When a wall rack's gate swings shut, a spring pin of 8 mm with a 2.5 chamfer has to be pushed back by the frame and then drop into a hole, and this part does the pushing at two of the four corners (3,000 a year). It is welded into a tray whose floor is at z 8, between a lip's end 42 mm inboard of the pin and an end flange 8 mm outboard, from the front edge (y 0) to the tray's back at y 112. The shut pin stands at y 40 with its tip at z 24.7, or 5 lower on a sagging gate; a pad with its underside at z 37.2, a shank of 11.8 round the pin and an M4 screw 16 inboard and 18 behind it is fixed on top, and passes on 760 N down and 1.4 kN sideways.

A sagging pin arrives at z 19.7, so the slope must begin below that: the nose is at 18. From there it climbs at 35 degrees to the flat at 37.2. Without friction the push on the gate is then 0.7 of the pin's force; at 50 degrees it would be 1.2 times.

One strip of 3 mm S235, laser cut and bent twice, makes front leg, slope and flat. The leg stands on the tray's floor and the flat runs back to the tray's rear wall, so it is held at both ends, and its outer edge lies along the end flange for a weld. It is 49.5 wide, filling the space beside the lip. The leg's lower outer corner is cut off by 4 to clear the tray's bend.

The flat has a hole of 12 for the pad's shank and an M4 hole for its screw. Both are made after welding, so that they line up with the pins.

CAD program (OpenSCAD, mm):

```openscad
// Ramp right. Pushes the pin back as the gate shuts, and carries the strike on its flat; x = 0 at the pin.

$fn = 96;
eps = 0.01;

WIDTH = 516;
HEIGHT = 914.4;
T = 4;
GATE_H = 800;
GAP = 5;
PIN_INSET = 16;
M4 = 4;
PIN_X = WIDTH / 2 - PIN_INSET;
NOSE = 18;
LIP_L = 400;
PIN_Y = 40;
MEMBER_W = 116;
RAMP_T = 3;
RAMP_SLOPE = 35;  // on a steeper slope the pins could wedge
FLAT = (HEIGHT - GATE_H) / 2 - GAP;
MEMBER_L = WIDTH - 2 * T;
RAMP_X = [LIP_L / 2 + 0.5 - PIN_X, MEMBER_L / 2 - T - PIN_X];
SKID_H = 16;
STRIKE_T = 4;
SHANK = [12, 5];
STRIKE_SCREW = [-16, 18];
RAMP_H = FLAT + GAP - SKID_H - STRIKE_T;
RAMP_CREST = (RAMP_H - NOSE) / tan(RAMP_SLOPE);

// centres of the bends, shared by the outside and the inside of the sheet
BEND_R = 2 * RAMP_T;
nose_centre = [BEND_R, NOSE - BEND_R * tan((90 - RAMP_SLOPE) / 2)];
crest_centre = [RAMP_CREST + BEND_R * tan(RAMP_SLOPE / 2), RAMP_H - BEND_R];

function arc(centre, r, from, to, steps = 16) =
    [for (i = [0 : steps]) let (a = from + (to - from) * i / steps) centre + r * [cos(a), sin(a)]];

module profile() {
    slope_normal = 90 + RAMP_SLOPE;
    outer = concat(
        arc(nose_centre, BEND_R, 180, slope_normal),
        arc(crest_centre, BEND_R, slope_normal, 90)
    );
    inner = concat(
        arc(crest_centre, BEND_R - RAMP_T, 90, slope_normal),
        arc(nose_centre, BEND_R - RAMP_T, slope_normal, 180)
    );
    polygon(concat(
        [[0, 2 * T]],
        outer,
        [[MEMBER_W - T, RAMP_H], [MEMBER_W - T, RAMP_H - RAMP_T]],
        inner,
        [[RAMP_T, 2 * T]]
    ));
}

module sheet_hole(d) {
    translate([0, 0, -RAMP_T - eps])
        cylinder(d = d, h = RAMP_T + 2 * eps);
}

module ramp() {
    difference() {
        translate([RAMP_X[0], 0, 0])
            rotate([90, 0, 90])
                linear_extrude(RAMP_X[1] - RAMP_X[0])
                    profile();

        // clears the end flange's bend
        translate([RAMP_X[1], RAMP_T + eps, 2 * T])
            rotate([90, 0, 0])
                linear_extrude(RAMP_T + 2 * eps)
                    polygon([[-T - eps, -eps], [eps, -eps], [eps, T + eps]]);

        translate([0, PIN_Y, RAMP_H]) {
            sheet_hole(SHANK[0]);
            translate(STRIKE_SCREW)
                sheet_hole(M4);
        }
    }
}

ramp();
```
